- Purpose: gives a thin steel box something for its lid's screws to bite into.
- Two boxes use it, two pieces in each, on opposite walls: a switchgear box and an operator's console.
- The walls are 1.5 sheet, 230 and 180 long.
- Datum: the middle of a wall's inner face, at the box's mouth.
- Screws: two M4 × 8, at 55 to each side and 24 in from the wall. They come through a lid of 1.5 or 1.9.
- The lids are opened for service, so the threads are used many times.
- A hand may push on the console with 110 N, at worst all on one screw.
- Humid air.
- 800 a year.

Sheet of 1.5 holds only two turns of an M4 thread, which would soon strip. A thicker strip along the wall solves that: 4.76 mild steel gives 1.2 diameters of thread, and the 8 mm screw passes right through it under either lid.

The strip is 140 long and 36 deep. One long edge is welded to the wall. Both screws sit 24 from that edge and 110 apart, with 10 of metal in front of their holes and 13 at the ends.

If 110 N acts on one screw, it bends the strip with 110 × 24 = 2.6 N m. The load spreads at about 45° on its way to the wall, and the screw is 15 from the strip's end, so some 15 + 24 = 39 of the length carries it. That is 18 MPa, far below the 235 at which mild steel yields, so the thread decides the thickness and strength doesn't.

It is laser cut with small corner radii, then drilled and tapped. As it is symmetrical, the same piece fits on every wall.

The model, in CadQuery:

```python
"""Lid tab."""

import cadquery as cq

SIDES = (-1, 1)
TAB_L, TAB_W, TAB_T, TAB_SCREWS = 140, 36, 4.76, 110
TAB_SCREW_IN = 24  # from the wall that a tab is welded to


def make_lid_tab():
    return (
        cq.Workplane("XY")
        .box(TAB_L, TAB_W, TAB_T, centered=(True, False, False))
        .edges("|Z")
        .fillet(3)
        .faces(">Z")
        .workplane(origin=(0, 0, TAB_T))
        .pushPoints([(s * TAB_SCREWS / 2, TAB_SCREW_IN) for s in SIDES])
        .hole(2 * 2)  # M4
    )


result = make_lid_tab()
```
